The charging state of an electric car is read through this window in the front of a control box. Depths are from the box's front surface, and everything is centred on the window.

- The polycarbonate shell has an opening of 32 x 35 mm. Round it lies a pocket of 37.2 x 39.4 mm, whose floor is a ledge 1.5 mm deep and 1.5 mm thick.
- After the window is fitted from outside, a film 0.5 mm thick is glued over the front, level with its surface. Its opening is 32.4 x 35.4 mm.
- The display's glass lies 3 mm deep. A thumb on the window must not press on it.
- The front should feel flat, with no pit to collect dirt.
- Rain and sun, IP65, -10 to 40 °C.
- 30,000 a year.

I make the window as a plate with a step on each face, moulded in polished polycarbonate. It is the shell's own plastic, so the two can be welded into a tight joint.

The plate is 36 x 39 mm and 1 mm thick. It laps the ledge by 2 mm all round, so a thumb's push goes into the shell. With its underside 1.5 mm deep, its top is level with the underside of the film, which laps it by 1.8 mm.

The outer step, 31.6 x 34.6 mm, rises 0.5 mm through the film and ends flush with it, leaving only a 0.4 mm gap. The inner step goes 1 mm down into the opening and stops 0.5 mm short of the display. That makes the viewing area 2.5 mm thick, much stiffer than the plate alone.

The plate has 0.6 mm of room at its left and right for the stub that the gate leaves.

The part in FreeCAD (millimetres):

```python
"""Window. Z points out of the box's front, with 0 at the plate's underside, 1.5 mm deep.

The constants ending in _Z are heights within the box, whose front surface is at CROWN_Z.
"""

import math

import FreeCAD as App
import Part
from FreeCAD import Vector

PLAY = 0.4
WALL = 3
CROWN_Z = 20
CEILING_Z = CROWN_Z - WALL
FASCIA_T = 0.5
WINDOW_W = 32
WINDOW_L = 35
WINDOW_R = 0.6
WINDOW_LAP, WINDOW_FLANGE_T, LCD_GAP = 4, 1, 0.5
WINDOW_Z = CROWN_Z - FASCIA_T - WINDOW_FLANGE_T  # the window's flange lies on a ledge, under the fascia


def rounded_rectangle(width, length, radius, z=0):
    x, y = width / 2 - radius, length / 2 - radius
    corners = [(x, y), (-x, y), (-x, -y), (x, -y)]
    arcs = [
        Part.makeCircle(radius, Vector(cx, cy, z), Vector(0, 0, 1), 90 * i, 90 * (i + 1))
        for i, (cx, cy) in enumerate(corners)
    ]
    edges = []
    for arc, following in zip(arcs, arcs[1:] + arcs[:1]):
        edges += [arc, Part.makeLine(arc.Vertexes[-1].Point, following.Vertexes[0].Point)]
    return Part.Wire(edges)


def sheet(width, length, radius, thickness):
    return Part.Face(rounded_rectangle(width, length, radius)).extrude(Vector(0, 0, thickness))


p = sheet(WINDOW_W + WINDOW_LAP, WINDOW_L + WINDOW_LAP, 1.5, WINDOW_FLANGE_T)
panes = []
for z in (CROWN_Z, CEILING_Z + LCD_GAP):
    height = z - WINDOW_Z
    inset = abs(height) * math.tan(math.radians(1))
    base = rounded_rectangle(WINDOW_W - PLAY, WINDOW_L - PLAY, WINDOW_R)
    end = rounded_rectangle(
        WINDOW_W - PLAY - 2 * inset, WINDOW_L - PLAY - 2 * inset, WINDOW_R - inset, height
    )
    panes.append(Part.makeLoft([base, end], True, True))

result = p.multiFuse(panes).removeSplitter()
Part.show(result)
```
